Near the foot of a portable microplate rack, one part joins the two sheet-steel side walls and carries a hinged, latched door arm on each side. From the rack's centre (y to the back) and the part's mid-height, the walls reach back to y = 44.7 mm, and their outer faces are at x = ±65.8 mm with countersunk M2.5 holes at y = ±32, and a 40 mm wide spring strip in the middle of each wall bends outward by up to 2 mm; each arm has a 20 mm high rib starting at x = ±70.5 and a cover whose inner face is at ±85, widens in front of y = -20 to a 40 mm high block from x = ±70.5 outward, turns 6.5° on a 3 × 40 mm pin at (±77.5, 37), and is caught and stopped by a second such pin at (±77.5, 11.5). Plates are loaded through the open front, the latch works against about 4 N, ethanol is wiped over everything, and the yearly need is 400.

Plates come in from the front, so the bracket is a U that passes behind the rack and holds both walls at their spacing. It is milled from 6061-T6 plate and anodised: 400 a year with accurate pin holes suits machining.

A 20.2 mm slot in each side takes the arm's rib with 0.1 mm above and below, and so sets the door's height. The 9.9 mm of metal left on either side of the slot grips both ends of each pin, which keeps the pins upright. Their holes are 2.98 mm, for a press fit.

The inside touches the walls only beyond y = ±26. Between, it is relieved by 2.7 mm, so the spring strips can bend their 2 mm freely.

The wall screws enter 4.2 mm of metal between wall and slot, with countersunk mouths so that the flat heads pull the thin sheet tight. The sides end at x = ±84.2, 0.8 mm inside the arms' covers. The bowed back is 8 mm thick at its middle.

The model, in CadQuery:

```python
"""Rack bracket."""

import cadquery as cq

SNUG = 0.02
WALL_T = 1.5
SHAFT_X = 64.3
WALL_X = SHAFT_X + WALL_T
BRACKET_H = 40
BRACKET_X = 87
SLOT_FLOOR = 70
DOOR_ARM_H = 20
SKIN_T = 2
WALL_SCREW_Y = 32
HINGE = (77.5, 37)
CATCH = (77.5, 11.5)
PIN_D = 3
TOP = cq.Workplane("XY", origin=(0, 0, BRACKET_H / 2))
BOTTOM = cq.Workplane("XY", origin=(0, 0, -BRACKET_H / 2))
SIDE = cq.Workplane("YZ", origin=(-WALL_X, 0, 0))
INWARD = cq.Workplane(cq.Plane(origin=(WALL_X, 0, 0), xDir=(0, -1, 0), normal=(-1, 0, 0)))


def sunk_threads(body, plane, depth, at):
    """M2.5 threads with a countersunk mouth, so that a flat head clamps the sheet in front of them."""
    return body.copyWorkplane(plane).pushPoints(at).cskHole(2.5, 2 * 1.7, 90, depth)


def round_corners(body, corners):
    """Fillet the upright edges at the corners; a corner's third number is its radius."""
    for x, y, radius in (c for c in corners if len(c) == 3):
        body = body.edges(cq.selectors.NearestToPointSelector((x, y, 0))).fillet(radius)
    return body


def symmetric(*half):
    """The corners of a right half, followed by those of the left."""
    return [*half, *[(-x, *rest) for x, *rest in reversed(half)]]


def both(points):
    return [(s * x, y) for s in (1, -1) for x, y in points]


x = BRACKET_X - SKIN_T - 0.8

# A bowed back and the sides
plan = symmetric((x, 50, 10), (x, -19, 6), (SLOT_FLOOR, -19, 5.5), (SLOT_FLOOR, -40, 1))
bracket = (
    BOTTOM.polyline([c[:2] for c in plan])
    .threePointArc((0, 62), plan[0][:2])
    .close()
    .extrude(BRACKET_H)
)
bracket = round_corners(bracket, plan)

# The room between the walls
inside = symmetric(
    (WALL_X, -50),
    (WALL_X, -26),
    (68.5, -21, 6),
    (68.5, 21, 6),
    (WALL_X, 26),
    (WALL_X, 50, 6),
    (30, 54, 60),
)
room = (
    cq.Workplane("XY", origin=(0, 0, -BRACKET_H / 2))
    .polyline([c[:2] for c in inside])
    .close()
    .extrude(BRACKET_H)
)
bracket = bracket.cut(round_corners(room, inside))

# Slots for the door arms
slots = (
    cq.Workplane("XY")
    .pushPoints(both([((SLOT_FLOOR + BRACKET_X) / 2, 10)]))
    .box(BRACKET_X - SLOT_FLOOR, 120, DOOR_ARM_H + 0.2)
)
bracket = bracket.cut(slots)

for plane in (SIDE, INWARD):
    bracket = sunk_threads(bracket, plane, SLOT_FLOOR - WALL_X, both([(WALL_SCREW_Y, 0)]))
bracket = bracket.copyWorkplane(TOP).pushPoints(both([HINGE, CATCH])).hole(PIN_D - SNUG)

result = bracket
```
